Between a motor's rear bracket and its encoder housing we need a piece that carries the shaft's axis over to the optics. The detector must end up within 0.15 mm of its place, with no adjustment. Centre: the shaft; angles anticlockwise from the right-hand horizontal, seen from the encoder.

The bracket has a register 11.97 mm across and 1 mm high, M2.5 threads at 45° and 225° on a 30.6 circle, and a raised block that begins 14.6 mm above the axis. A cap's rim needs the bracket's face free outside 35 mm diameter. The housing brings two 1.95 mm pegs, 1.5 long, on 11.6 mm radius at 180° and 270°, and two M2 screws on 14.4 mm radius at 135° and 315°, entering 2.0 mm. A hub 10 mm across turns in the middle. At most 3 mm thick; 20,000 a year.

Accuracy here lies in three holes: the 12 mm bore on the register and the two 2 mm peg holes. I blank the disc and pierce its bore from DC01 steel in one stroke. The six small holes are drilled: the 2.7 mm ones leave 0.85 mm to the rim, too thin a wall for a press tool in 2.5 mm steel, and the M2 core holes and peg holes are narrower than the sheet is thick. The peg holes are drilled in the jig in which I then ream all three, so their distances don't depend on the press tool. The play is 0.03 mm on the register and 0.05 mm on the pegs.

The thickness is 2.5 mm. The M2 screws enter 2.0 mm, five turns of thread, which steel holds well, and they don't touch the bracket behind. The hub has 1 mm all round in the bore.

The outside is 35 mm, the most the cap's rim allows. A flat cut 14.3 mm above the centre passes the bracket's raised block with 0.3 mm. Two 2.7 mm holes take the M2.5 screws. Blackening guards against rust and stray light.

CAD program (FreeCAD, mm):

```python
"""Encoder plate. Bore and peg holes are reamed in one jig: they carry the shaft's axis over to the housing."""

import math
import FreeCAD as App
import Part
from FreeCAD import Vector

REGISTER_D = 12
PAD_FOOT = 14.6
PLATE_D = 35
PLATE_T = 2.5
PLATE_PCD = 30.6
PLATE_ANGLES = (45, 225)
PLATE_HOLE = 2.7
COLUMN_R = 14.4
COLUMN_ANGLES = (135, 315)
PEG_R = 11.6
PEG_HOLE = 2
PEG_ANGLES = (180, 270)


def polar(r, angle):
    return (r * math.cos(math.radians(angle)), r * math.sin(math.radians(angle)))


def ring_of(r, angles):
    return [polar(r, a) for a in angles]


PLATE_FLAT = PAD_FOOT - 0.3

plate = Part.makeCylinder(PLATE_D / 2, PLATE_T)
plate = plate.cut(Part.makeBox(PLATE_D, PLATE_D, PLATE_T, Vector(-PLATE_D / 2, PLATE_FLAT, 0)))

holes = [Part.makeCylinder(REGISTER_D / 2, PLATE_T)]
for x, y in ring_of(PLATE_PCD / 2, PLATE_ANGLES):
    holes.append(Part.makeCylinder(PLATE_HOLE / 2, PLATE_T, Vector(x, y, 0)))
for x, y in ring_of(PEG_R, PEG_ANGLES):
    holes.append(Part.makeCylinder(PEG_HOLE / 2, PLATE_T, Vector(x, y, 0)))
for x, y in ring_of(COLUMN_R, COLUMN_ANGLES):
    holes.append(Part.makeCylinder(2 / 2, PLATE_T, Vector(x, y, 0)))

result = plate.cut(holes)
Part.show(result)
```
